- A lift's mast has a back plate that carries two guide rails; one of these parts stands on each side and stiffens it.
- Datum: rear face of the back plate y = 0, milled seat of the foot z = 0, in mm.
- Back plate: 15 thick. Its side edge has M6 threads at y 7.5, z 41, 221, 401, 581 and 761.
- Foot: M8 screws come up through it at y 25, 109 and 193.
- Top plate: lies at z 801 and is held by M5 screws from above at y 78 and 188.
- The arm on the lift puts up to 1000 N m of bending on the mast, when a power cut stops it on its brakes, in any direction, shared by two sides.
- The rails' straightness depends on these joints being square.
- 600 a year.

The mast needs depth more than it needs metal. A flat plate of S235, 12 mm thick and 218 mm deep, is laser-cut, and its edges are then milled square, since they set the back plate upright on the foot.

The thickness comes from the edge threads: an M8 in the middle of 12 mm keeps 2 mm of metal on each side. The M8 threads are 18 mm deep and the M5 threads at the top 15 mm. Five 6.6 mm holes along the rear edge take the screws into the back plate.

Three windows of 128 x 185 mm take out about 6.5 kg. They leave 45 mm strips at front and rear and 60 mm bridges between. With half of the 1000 N m on one plate, in its own plane, the section through a window is bent at about 7 MPa, so the windows cost little. Their corners have a 30 mm radius.

The model, in build123d:

```python
"""Mast side. y = 0 is the lift's axis, 138 in front of the back plate's rear face; z = 0 is 1 above the foot's milled seat."""

from math import hypot
from build123d import *

PITCH = {2: 0.4, 2.5: 0.45, 3: 0.5, 4: 0.7, 5: 0.8, 6: 1, 8: 1.25, 10: 1.5, 12: 1.75}  # ISO 261, coarse
CLEAR = {2: 2.4, 2.5: 2.9, 3: 3.4, 4: 4.5, 5: 5.5, 6: 6.6, 8: 9, 10: 11, 12: 13.5}  # ISO 273, medium
MAST_H = 800
MAST_W, MAST_BACK_T, MAST_SIDE_T, MAST_SIDE_L = 270, 15, 12, 218
COLUMN = 140
CARRIAGE_T = 15
SEAT = 1
BLOCK_H = 40
BLOCK_Y = -COLUMN / 2 - CARRIAGE_T + SEAT
RAIL_Y = BLOCK_Y - BLOCK_H
MAST_Y = RAIL_Y + SEAT - MAST_BACK_T
MAST_SIDE_X, MAST_BACK_Y = (MAST_W + MAST_SIDE_T) / 2, MAST_Y + MAST_BACK_T / 2
MAST_FOOT_SCREWS = [(x, MAST_BACK_Y) for x in (-75, 0, 75)] + [(s * MAST_SIDE_X, MAST_Y + y) for s in (-1, 1) for y in (25, 109, 193)]
MAST_SIDE_SCREWS = (40, 220, 400, 580, 760)
MAST_TOP_SCREWS = [(x, MAST_BACK_Y) for x in (-60, 60)] + [(s * MAST_SIDE_X, y) for s in (-1, 1) for y in (-60, 50)]
ADD, CUT = Mode.ADD, Mode.SUBTRACT
UPWARD = (Align.CENTER, Align.CENTER, Align.MIN)
FLIP = Rot(180, 0, 0)
X = Vector(1, 0, 0)
Y = Vector(0, 1, 0)


def facing(point, way, x=None):
    """A place whose z points along way."""
    return Plane(point, x_dir=x, z_dir=way).location


def disc(d, z0, z1, mode=ADD):
    with Locations((0, 0, z0)):
        Cylinder(d / 2, z1 - z0, align=UPWARD, mode=mode)


def block(x0, x1, y0, y1, z0, z1, mode=ADD):
    with Locations((min(x0, x1), min(y0, y1), min(z0, z1))):
        Box(abs(x1 - x0), abs(y1 - y0), abs(z1 - z0), align=Align.MIN, mode=mode)


def slab(w, l, z0, z1, r=0, mode=ADD):
    """A centred rectangle with corners of radius r, from z0 to z1."""
    with BuildSketch(Plane.XY.offset(z0)) as outline:
        RectangleRounded(w, l, r) if r else Rectangle(w, l)
    add(extrude(outline.sketch, z1 - z0, mode=Mode.PRIVATE), mode=mode)


def chamfered(profile):
    """The corners (diameter, z) of a turned section; a third number breaks that corner by so much."""
    corners = []
    for k, (d, z, *size) in enumerate(profile):
        if not size:
            corners.append((d, z))
            continue
        for d1, z1, *_ in (profile[k - 1], profile[(k + 1) % len(profile)]):
            share = size[0] / hypot((d1 - d) / 2, z1 - z)
            corners.append((d + (d1 - d) * share, z + (z1 - z) * share))
    return corners


def turned(profile, mode=ADD):
    with BuildSketch(Plane.XZ) as section:
        Polygon(*[(d / 2, z) for d, z in chamfered(profile)], align=None)
    add(revolve(section.sketch, Axis.Z, mode=Mode.PRIVATE), mode=mode)


def drilled(d, depth):
    disc(d, -depth, 0, CUT)


def tapped(d, depth):
    """A blind thread, drilled three pitches deeper."""
    core, floor = round(d - PITCH[d], 2), -depth - 3 * PITCH[d]
    turned([(0, 0), (d, 0), (d, -depth), (core, -depth), (core, floor), (0, floor)], CUT)


with BuildPart() as side:
    block(-MAST_SIDE_T / 2, MAST_SIDE_T / 2, MAST_Y, MAST_Y + MAST_SIDE_L, -SEAT, MAST_H)
    with Locations(facing((0, MAST_Y + MAST_SIDE_L / 2, MAST_H / 2), X, Y)), GridLocations(1, 245, 1, 3):
        slab(MAST_SIDE_L - 90, 185, -MAST_SIDE_T, MAST_SIDE_T, 30, CUT)
    with Locations(*[(0, y, MAST_H) for _, y in MAST_TOP_SCREWS[2:4]]):
        tapped(5, 15)
    with Locations(*[Pos(0, y, -SEAT) * FLIP for _, y in MAST_FOOT_SCREWS[3:6]]):
        tapped(8, 18)
    with Locations(*[facing((MAST_SIDE_T / 2, MAST_BACK_Y, z), X) for z in MAST_SIDE_SCREWS]):
        drilled(CLEAR[6], MAST_SIDE_T)

result = side.part
```
